- Base and lower handle of a hand rivet gun; 100,000 a year.
- Datum: nose axis and underside of the floor; x rearward, z up.
- Nose tube: 17 mm spigot through the floor, 18.5 mm shoulder beneath.
- Lever: 19.6 mm wide, on a 7 mm pin at x 12.8, z 22.5. Its heel lands on the floor.
- Cross pin: 9 mm, 24 mm long, must pass both sides. Its centre moves from z 19.2 to 27.2 and x -0.7 to +0.1.
- Opening spring: a 2 mm wire leg stands in the floor at x 21.2, 6.6 mm off the middle, sloping 55 degrees.
- Three spare nosepieces, M8 x 0.75 with 10 mm hexagons, are parked underneath.
- A soft grip, 21 mm wide, covers the tail from x 135 to 239.
- Loads: 4.7 kN up at the nose, 5.1 kN down at the pivot, 363 N up at x 188.
- Damp, dusty vans.

The frame ties nose, pivot and hand together, so one channel of 1.9 mm S355 does it all. Each pivot hole bears 2,530 / (7 × 1.9) = 190 MPa. Carbonitriding hardens the rubbing holes, and powder coat keeps off the damp.

The cheeks are 37.5 mm high at the head, to surround pivot and cross pin, and fall to about 16 mm behind it. At the last spare's hole the hand's moment is 363 N × 101 mm = 37 N·m, about 180 MPa at the free edges. The slots are 11.5 x 20.5 mm and leave the cross pin at least 0.5 mm all round.

The part is made in a progressive die, so bends have an inside radius of 1.9 mm, one thickness. Notches with round 2.4 mm ends part the front lip from the cheeks, so that no crack starts there. The spares need more thread than the sheet gives, so collars are drawn up 1.5 mm. Saw teeth in the tail's edges catch the grip.

The part in FreeCAD (millimetres):

```python
"""Frame."""

import FreeCAD as App
import Part
from FreeCAD import Vector
from math import cos, radians, sin, tan

PLAY = 0.2
ROOT_R = 0.6  # inside corners of frame and nose tube, which are quenched
BLEND = 100  # radius of the kinks along frame and lever
THROUGH = 20  # to each side of the middle plane
THREAD = 8
SPIGOT_D = 17
FRAME_T, FRAME_R, FRAME_HALF, CHEEK_H, FRONT = 1.9, 3.8, 12.25, 37.5, -15.5
FRAME_END = 234  # inside the grip
FRAME_PLAN = ((-30, FRAME_HALF), (40, FRAME_HALF), (128, 8), (245, 6.7))  # x, half width
FRAME_FLOOR = ((-30, 0), (97, 0), (245, 3.5))  # x, z
CHEEK = [(FRONT, -5), (FRONT, 14, 40), (-8, CHEEK_H, 8), (49.5, CHEEK_H, 2), (74, 16.5, 42), (130, 14.8),
         (FRAME_END - 5, 13.7, 2), (FRAME_END, 6), (FRAME_END, -5)]  # x, z, corner radius
LIP_H, LIP_GAP, MITRE_H, INSIDE = 8.5, 0.5, 3, FRAME_HALF - FRAME_T
LIP_HALF, LIP_ROOT, FLAT_HALF = INSIDE - LIP_GAP, 9, FRAME_HALF - FRAME_R
LIP_CUT = [(INSIDE, 50), (INSIDE, MITRE_H), (14, MITRE_H / 2), (14, 0),
           (LIP_ROOT, 0), (LIP_ROOT, MITRE_H), (LIP_HALF, FRAME_R), (LIP_HALF, LIP_H)]  # y, z: over the lip and down its mitre
RELIEF_W, RELIEF_ANGLE = 2.4, 40  # each mitre is a notch in the blank, so many degrees up the cheek's bend; its round end starts no crack
SLOT_W, SLOT_L = 11.5, 20.5
SPARE_X, SPARE_PITCH = 34.5, 26
SPARES = [SPARE_X + i * SPARE_PITCH for i in range(3)]
COLLAR_D, COLLAR_H = THREAD + FRAME_T, 1.5  # drawn up round the tapped holes, no higher than their rims stretch; the spares are only parked
ARM, ARM_ANGLE, PIVOT_H = 13.5, 19, 22.5
PIVOT_X = ARM * cos(radians(ARM_ANGLE))
PIVOT_D = 7
COIL_WIRE = 2
COIL_R = 9
COIL_PITCH = 2.3
COIL_TURNS = 4
COIL_X, COIL_Y = PIVOT_X + COIL_R - (COIL_WIRE + PIVOT_D) / 2, -1.6  # its legs draw the coil back against the pivot pin, clear of the jaw case
LOW_LEG_ANGLE = 55
TOP_LEG_ANGLE = 13
LEG_HOLE_D = 3.5
LOW_COS, LOW_SIN = cos(radians(LOW_LEG_ANGLE)), sin(radians(LOW_LEG_ANGLE))
WRAP = 360 * COIL_TURNS + 180 - LOW_LEG_ANGLE - TOP_LEG_ANGLE
COIL_L = COIL_PITCH * WRAP / 360
LEG_HOLE = (COIL_X + ((PIVOT_H - FRAME_T) * LOW_COS - COIL_R - COIL_WIRE / 2) / LOW_SIN + LEG_HOLE_D / 2, COIL_Y - COIL_L / 2)
BARBS, BARB_L, BARB_H = (0.6, 0.72, 0.84), 4, 1  # cut into the edges of the tail; the grip's smooth, tight pocket swells into the gaps


def rounded(corners):
    """A face with corners (x, y), or (x, y, radius)."""
    bends = []
    for i, (x, y, *radius) in enumerate(corners):
        corner = Vector(x, y, 0)
        if not radius:
            bends.append([corner])
            continue
        r = radius[0]
        before, after = corners[i - 1], corners[(i + 1) % len(corners)]
        back = Vector(before[0] - x, before[1] - y, 0).normalize()
        ahead = Vector(after[0] - x, after[1] - y, 0).normalize()
        half = back.getAngle(ahead) / 2
        reach = r / tan(half)
        middle = corner + (back + ahead).normalize() * (r / sin(half) - r)
        bends.append([corner + back * reach, middle, corner + ahead * reach])
    edges = []
    for i, bend in enumerate(bends):
        edges.append(Part.LineSegment(bends[i - 1][-1], bend[0]).toShape())
        if len(bend) == 3:
            edges.append(Part.Arc(*bend).toShape())
    return Part.Face(Part.Wire(edges))


def mirrored(half):
    return half + [(-u, v) for u, v in half[::-1]]


def blended(line):
    return [line[0], *[(*p, BLEND) for p in line[1:-1]], line[-1]]


def plan_view(half):
    """The corners, counterclockwise, of a face that is symmetric about the X axis."""
    return [(x, -y, *radius) for x, y, *radius in half] + half[::-1]


def inner(corners, inset):
    """Counterclockwise corners, moved in so that every side and bend lies inset from its old place."""
    moved = []
    for i, (x, y, *radius) in enumerate(corners):
        before, after = corners[i - 1], corners[(i + 1) % len(corners)]
        arriving = Vector(x - before[0], y - before[1], 0).normalize()
        leaving = Vector(after[0] - x, after[1] - y, 0).normalize()
        turn = arriving.cross(leaving).z
        shift = (leaving - arriving) * (inset / turn)
        bend = [r - inset if turn > 0 else r + inset for r in radius]
        moved.append((x + shift.x, y + shift.y, *bend))
    return moved


def side_prism(face):
    """A side view (x, z), extruded to both sides of the middle plane."""
    upright = face.rotated(Vector(0, 0, 0), Vector(1, 0, 0), 90)
    return upright.translated(Vector(0, THROUGH, 0)).extrude(Vector(0, -2 * THROUGH, 0))


def channel(back, plan, radius, open_z, inset):
    """The solid form of a channel, inset from its outer skin; its legs run from the back line to open_z."""
    side = [*blended(back), (back[-1][0], open_z), (back[0][0], open_z)]
    top = rounded(inner(plan_view(blended(plan)), inset))
    top = top.translated(Vector(0, 0, -1)).extrude(Vector(0, 0, open_z + 2))
    form = side_prism(rounded(inner(side, inset))).common(top)
    edges = [
        e for e in form.Edges
        if abs(e.tangentAt((e.FirstParameter + e.LastParameter) / 2).x) > 0.9
        and abs(e.CenterOfMass.z - open_z) > 5
    ]
    return form.makeFillet(radius - inset, edges)


def frame_form(inset=0):
    """The frame's channel, closed in front by the bend of the lip."""
    front = rounded([(FRONT + inset, 60), (FRONT + inset, inset, FRAME_R - inset), (0, inset), (0, -10), (250, -10), (250, 60)])
    return side_prism(front).common(channel(FRAME_FLOOR, FRAME_PLAN, FRAME_R, 50, inset)).removeSplitter()


def barbed(corners, start, end, side):
    """A side view with saw teeth in its tail's edge: the grip slides on over their backs and catches on their faces."""
    view = side_prism(rounded(corners))
    for share in BARBS:
        x, z = (a + (b - a) * share for a, b in zip(start[:2], end[:2]))
        tooth = [(x, z - side * BARB_H), (x, z + side * BARB_H), (x - 2 * BARB_L, z + side * BARB_H)]
        view = view.cut(side_prism(rounded(tooth)))
    return view


FRAME_SIDE = barbed(CHEEK, *CHEEK[-4:-2], side=1)


def lip_window():
    """The opening over the lip, and the notches that part it from the cheeks."""
    points = [Vector(FRONT + FRAME_R, y, z) for y, z in mirrored(LIP_CUT)]
    window = Part.Face(Part.makePolygon(points + points[:1])).extrude(Vector(-2 * FRAME_R, 0, 0))
    notches = []
    for side in (1, -1):
        notch = Part.makeCylinder(RELIEF_W / 2, 2 * FRAME_R)
        notch = notch.rotated(Vector(0, 0, 0), Vector(0, 1, 0), 180)  # points down
        notch = notch.rotated(Vector(0, 0, 0), Vector(1, 0, 0), side * RELIEF_ANGLE)  # and outward
        notches.append(notch.translated(Vector(FRONT + FRAME_R, side * FLAT_HALF, FRAME_R)))
    return window.multiFuse(notches)


frame = frame_form().common(FRAME_SIDE).cut(frame_form(FRAME_T)).cut(lip_window())

collars = [Part.makeCylinder(COLLAR_D / 2, COLLAR_H, Vector(x, 0, FRAME_T)) for x in SPARES]
frame = frame.multiFuse(collars).removeSplitter()
roots = [
    e for e in frame.Edges
    if isinstance(e.Curve, Part.Circle)
    and abs(e.Curve.Radius - COLLAR_D / 2) < 1e-4
    and e.CenterOfMass.z < FRAME_T + COLLAR_H / 2
]
frame = frame.makeFillet(ROOT_R, roots)

# pivot holes and the cross pin's slots
slot_r = SLOT_W / 2
low, high = PIVOT_H - (SLOT_L - SLOT_W) / 2, PIVOT_H + (SLOT_L - SLOT_W) / 2
slot = Part.Face(Part.Wire([
    Part.LineSegment(Vector(slot_r, low, 0), Vector(slot_r, high, 0)).toShape(),
    Part.Arc(Vector(slot_r, high, 0), Vector(0, high + slot_r, 0), Vector(-slot_r, high, 0)).toShape(),
    Part.LineSegment(Vector(-slot_r, high, 0), Vector(-slot_r, low, 0)).toShape(),
    Part.Arc(Vector(-slot_r, low, 0), Vector(0, low - slot_r, 0), Vector(slot_r, low, 0)).toShape(),
]))
frame = frame.cut(side_prism(slot))
frame = frame.cut(
    Part.makeCylinder((PIVOT_D + PLAY) / 2, 2 * THROUGH, Vector(PIVOT_X, THROUGH, PIVOT_H), Vector(0, -1, 0))
)

# seats of the nose tube and the opening spring's leg, and tapped holes for the spare nosepieces
holes = [(0, 0, SPIGOT_D + PLAY), (*LEG_HOLE, LEG_HOLE_D), *[(x, 0, THREAD) for x in SPARES]]  # x, y, diameter
for x, y, diameter in holes:
    frame = frame.cut(Part.makeCylinder(diameter / 2, FRAME_T + COLLAR_H, Vector(x, y, 0)))

result = frame.removeSplitter()
Part.show(result)
```
